Inside a rectangular optics tube, a camera looks at a splitter cube that is lit by lamps from above and below. Light that bounces along the tube's walls washes out the picture. A screen across the tube must stop it. One per station, 200 a year.

Distances are from the cube's middle, toward the camera:

- The cube's holder ends at 20 mm.
- The lens barrel, 32 mm across with a 26 mm opening, begins at 50 mm on the tube's axis.
- The tube is 60 mm wide and 43 mm high inside, with 3 mm walls.
- Three M3 x 8 screws come through its right wall at 43 mm, one on the axis and one 15 mm above and below it.
- The view is 40 mm wide at the object, which looks about 100 mm away from the lens.
- The screen is pushed in from the open front end.

The view narrows toward the lens. At 43 mm, 7 mm before the glass, it is only about 27 mm wide, so a 34 mm hole leaves it free and still covers most of the tube's section.

A sheet would do as a screen, but the screws come from the side and need something to bite in. So it is a 6 mm plate of 6061, milled, with three M3 threads in its right edge. The screws reach 5 mm into it. On that side there is at least 13 mm of metal beside the hole, so the threads stay clear of it.

The plate is 59.5 mm wide and 42.4 mm high. That leaves 0.3 mm above and below and 0.5 mm on the left for sliding it in. On the right it lies against the wall, where the screws draw it tight. The corners are rounded by 1 mm. Black anodising keeps the plate from reflecting light itself.

CAD program (CadQuery, mm):

```python
"""Baffle. Stops stray light."""

import math
import cadquery as cq

PITCH = {2: 0.4, 2.5: 0.45, 3: 0.5, 4: 0.7, 5: 0.8, 6: 1, 8: 1.25}  # ISO metric coarse

OPTICS_W = 66
OPTICS_WALL = 3
BAFFLE_Y = 43
SCREW_SIZE = 3
SCREW_LENGTH = 8
SCREW_POINTS = [(BAFFLE_Y, z) for z in (-15, 0, 15)]

inside = OPTICS_W / 2 - OPTICS_WALL

piece = (
    cq.Workplane("XY")
    .box(2 * inside - 0.5, 6, 2 * 21.2)
    .translate((0.25, BAFFLE_Y, 0))
    .edges("|Y")
    .fillet(1)
)

piece = piece.copyWorkplane(cq.Workplane("XZ", origin=(0, BAFFLE_Y - 3, 0))).hole(34)

# a blind thread goes one and a half pitches past the tip; its tap drill goes three pitches deeper
pitch = PITCH[SCREW_SIZE]
depth = math.ceil(2 * (SCREW_LENGTH - OPTICS_WALL + 1.5 * pitch)) / 2
screw_face = cq.Workplane("YZ", origin=(inside, 0, 0))
piece = (
    piece.copyWorkplane(screw_face)
    .pushPoints(SCREW_POINTS)
    .circle(SCREW_SIZE / 2)
    .cutBlind(-depth)
    .copyWorkplane(screw_face)
    .pushPoints(SCREW_POINTS)
    .circle((SCREW_SIZE - pitch) / 2)
    .cutBlind(-(depth + 3 * pitch))
)

result = piece
```
